A toothed belt, 20 mm wide with 5 mm HTD teeth, pulls a robot's carriage along a track, and this wheel turns it at each end. One turn must move the belt 150 mm. The wheel slides onto a 25.01 mm shaft with a 6 mm round-ended key, 18 long overall and 12 along its straight flanks, whose top stands 14.9 from the axis. Measured from the belt's middle, a shaft shoulder lies at 12 on one side and a ball bearing's inner ring, 28.8 across, at 12 on the other. Two side discs, 1 mm thick and bored 36.2, are bonded on to guide the belt, in a slot 24.4 wide. Torque reaches 12 N m either way. 300 are needed each year.

150 mm a turn at 5 mm pitch means 30 teeth, 46.6 mm over their tips. Toothed bar in 6061-T6 is sold with that profile, so no teeth need cutting: the bar is sawn, turned at both sides, broached and tapped.

The toothed part is 21 wide for the 20 mm belt. On each side a 36 mm step, 1 high, centres a guide disc, and a 28.5 mm hub stands 0.5 further out. The hubs make the pulley 24 long, so it fills the space between shoulder and bearing, touches only the bearing's inner ring, and keeps the discs clear of the slot's walls.

The bore is 25.05, a sliding fit. At 12 N m the key carries 12 / 0.0125 = 960 N over about 29 mm², or 33 MPa, which the aluminium bears. An M5 thread over the key takes a set screw against rattle. It opens in a tooth gap, and leaves 6 mm of thread below the gap's floor.

The part in FreeCAD (millimetres):

```python
"""Pulley."""

import math
import FreeCAD as App
import Part
from FreeCAD import Vector

X = Vector(1, 0, 0)
Z = Vector(0, 0, 1)
LEAD_IN = 0.5  # chamfer on the bore's -z end, which meets the shaft's shoulder
PLAY = 0.04  # goes onto the bore, over the shaft's diameter
JOURNAL_TIGHT = 0.01
BEARINGS = {6702: (15, 21, 4, 17), 6703: (17, 23, 4, 19), 6704: (20, 27, 4, 22.6), 6805: (25, 37, 7, 28.8), 6806: (30, 42, 7, 33.8)}
GRID = 45
PULLEY_TEETH = 30
PULLEY, PULLEY_WIDTH, PULLEY_HUB, PULLEY_END = 46.6, 21, 28.5, 12
GROOVE, GROOVE_DEPTH, GROOVE_FLANK, TOOTH_TIP = 3.3, 2.2, 6, 0.45  # HTD 5M
PULLEY_FLANGE_SEAT = 36
PULLEY_FLANGE_SHEET = 1
KEY = 6
KEY_SUNK = 3.6


def polar(radius, angle, z=0):
    return Vector(radius * math.cos(math.radians(angle)), radius * math.sin(math.radians(angle)), z)


def centred_cylinder(radius, height):
    return Part.makeCylinder(radius, height, Vector(0, 0, -height / 2))


AXLE = BEARINGS[6805][0]
SMALL_JOURNAL = AXLE + JOURNAL_TIGHT
PULLEY_BORE = SMALL_JOURNAL + PLAY  # it slides over the small bearing's seat
KEYWAY_TOP = AXLE / 2 - KEY_SUNK + KEY + 0.2
PULLEY_THREAD = 5


def pulley_section():
    """Toothed bar for 5M belts: round roots, flanks that open outward, and rounded tips."""
    r = GROOVE / 2
    centre = PULLEY / 2 - GROOVE_DEPTH + r
    along, across = polar(1, GROOVE_FLANK), polar(1, 90 + GROOVE_FLANK)

    # the tip's arc touches both the flank and the outer circle
    tip_radius = PULLEY / 2 - TOOTH_TIP
    offset = r + TOOTH_TIP - centre * math.sin(math.radians(GROOVE_FLANK))
    tip = across * offset + along * math.sqrt(tip_radius**2 - offset**2)
    outward = tip * (1 / tip_radius)
    middle = outward - across
    middle.normalize()

    root = X * centre + across * r
    flank_end = tip - across * TOOTH_TIP
    tip_middle = tip + middle * TOOTH_TIP
    tip_end = tip + outward * TOOTH_TIP

    def other(p):
        return Vector(p.x, -p.y, 0)

    pitch = 360 / PULLEY_TEETH
    next_tip = other(tip_end)
    next_tip = polar(PULLEY / 2, pitch + math.degrees(math.atan2(next_tip.y, next_tip.x)))
    groove = [
        Part.Arc(other(tip_end), other(tip_middle), other(flank_end)).toShape(),
        Part.LineSegment(other(flank_end), other(root)).toShape(),
        Part.Arc(other(root), Vector(centre - r, 0, 0), root).toShape(),
        Part.LineSegment(root, flank_end).toShape(),
        Part.Arc(flank_end, tip_middle, tip_end).toShape(),
        Part.Arc(tip_end, polar(PULLEY / 2, pitch / 2), next_tip).toShape(),
    ]
    edges = [edge.rotated(Vector(0, 0, 0), Z, i * pitch) for i in range(PULLEY_TEETH) for edge in groove]
    return Part.Face(Part.Wire(edges))


section = pulley_section()
section.translate(Vector(0, 0, -PULLEY_WIDTH / 2))
pulley = section.extrude(Vector(0, 0, PULLEY_WIDTH))
pulley = pulley.fuse(centred_cylinder(PULLEY_FLANGE_SEAT / 2, PULLEY_WIDTH + 2 * PULLEY_FLANGE_SHEET))
pulley = pulley.fuse(centred_cylinder(PULLEY_HUB / 2, 2 * PULLEY_END)).removeSplitter()

bore_profile = [(0, -PULLEY_END), (PULLEY_BORE / 2 + LEAD_IN, -PULLEY_END), (PULLEY_BORE / 2, LEAD_IN - PULLEY_END),
                (PULLEY_BORE / 2, PULLEY_END), (0, PULLEY_END), (0, -PULLEY_END)]
bore = Part.Face(Part.makePolygon([Vector(x, 0, z) for x, z in bore_profile])).revolve(Vector(0, 0, 0), Z, 360)
pulley = pulley.cut(bore)

keyway = Part.makeBox(KEYWAY_TOP, KEY, GRID, Vector(0, -KEY / 2, -GRID / 2))
pulley = pulley.cut(keyway)

screw_hole = Part.makeCylinder(PULLEY_THREAD / 2, PULLEY / 2 - KEYWAY_TOP + 0.4, Vector(KEYWAY_TOP - 0.2, 0, 0), X)
pulley = pulley.cut(screw_hole)

result = pulley.removeSplitter()
Part.show(result)
```
